A stepper motor tilts a wafer-viewing head by 20° through a toothed sector. The small gear on the motor's shaft is wanted. Distances run along the shaft from the motor's mounting face.
- Sector: brass, module 1, 108 teeth, 20° pressure angle, its teeth between 17 and 21 mm. The axes are 63 mm apart; the motor slides a little to set the mesh.
- Shaft: 5 mm, ending at 20 mm, with a flat 2 mm from the axis from 4 mm onward.
- The motor's bracket ends at 6 mm. Its screw heads reach 8.5 mm, but stay 14 mm from the axis.
- Another motor's plate passes at 21 mm and must not be touched.
- The ratio is 6:1 and the motor gives up to 0.06 N·m. A spring loads the head one way.
- The mesh must never bind.
- Clean room, hardly any lubricant. 120 a year.

The ratio and the 63 mm between axes settle the gear: 18 teeth of module 1, 20 mm over the tips. It is hobbed from stainless steel 303, which doesn't rust and runs against the brass sector as an unlike metal.

The passing plate limits the tooth width. The teeth run from 15.5 to 20.5 mm, so 0.5 mm stays free and 3.5 mm of the sector is in mesh. The tooth force is 0.06 N·m / 9 mm = 6.7 N, or about 6.7 / (3.5 × 1 × 0.31) = 6 MPa at the root.

The hub faces the motor, where there is length for an M3 set screw on the shaft's flat. At 13 mm it gives the screw 4 mm of thread and lies below the 15.5 mm root circle, so the hob runs out over it freely.

Each tooth is 0.08 mm thinner than nominal to keep the mesh from binding. The spring keeps the head from rattling in that play.

CAD program (CadQuery, mm):

```python
"""Tilt pinion. z = 0 is the hub's end, 8 mm from the motor's mounting face, and +z points away from the motor."""

import math
import cadquery as cq

LEAD = 0.3
PINION_TEETH = 18
MODULE = 1
BACKLASH = 0.08
PINION_FACE = (7.5, 12.5)


def polar(r, degrees):
    return r * math.cos(math.radians(degrees)), r * math.sin(math.radians(degrees))


def tooth_gap(teeth, height, backlash=BACKLASH):
    """A gap of a 20 degree spur gear, centred on +x."""
    pitch_r = MODULE * teeth / 2
    base_r, root_r, out_r = pitch_r * math.cos(math.radians(20)), pitch_r - 1.25 * MODULE, pitch_r + 1.2 * MODULE

    def unrolled(r):
        a = math.acos(min(base_r / r, 1))
        return math.tan(a) - a

    def flank(r, s):
        half = (math.pi * MODULE / 2 + backlash) / (2 * pitch_r) - unrolled(pitch_r) + unrolled(r)
        return polar(r, s * math.degrees(half))

    return (
        cq.Workplane("XY")
        .moveTo(*flank(root_r, -1))
        .lineTo(*flank(base_r, -1))
        .threePointArc(flank(pitch_r, -1), flank(out_r, -1))
        .threePointArc((out_r, 0), flank(out_r, 1))
        .threePointArc(flank(pitch_r, 1), flank(base_r, 1))
        .lineTo(*flank(root_r, 1))
        .threePointArc((root_r, 0), flank(root_r, -1))
        .close()
        .extrude(height)
    )


def pinion_blank(edge=0.3):
    """A stepped shaft, chamfered at both ends, with a reamed bore and a cross hole."""
    hub_r, out_r, bore_r = 13 / 2, MODULE * (PINION_TEETH + 2) / 2, 5 / 2
    shoulder, top = PINION_FACE
    blank = (
        cq.Workplane("XZ")
        .polyline([
            (bore_r + LEAD, 0),
            (hub_r - edge, 0),
            (hub_r, edge),
            (hub_r, shoulder),
            (out_r, shoulder),
            (out_r, top - edge),
            (out_r - edge, top),
            (bore_r, top),
            (bore_r, LEAD),
        ])
        .close()
        .revolve(360, (0, 0), (0, 1))
    )
    cross_hole = cq.Workplane("YZ", origin=(0, 0, 3.5)).circle(3 / 2).extrude(7)
    return blank.cut(cross_hole)


pinion = pinion_blank()
gap = tooth_gap(PINION_TEETH, PINION_FACE[1])
for n in range(PINION_TEETH):
    pinion = pinion.cut(gap.rotate((0, 0, 0), (0, 0, 1), 360 * (n + 0.5) / PINION_TEETH))

result = pinion
```
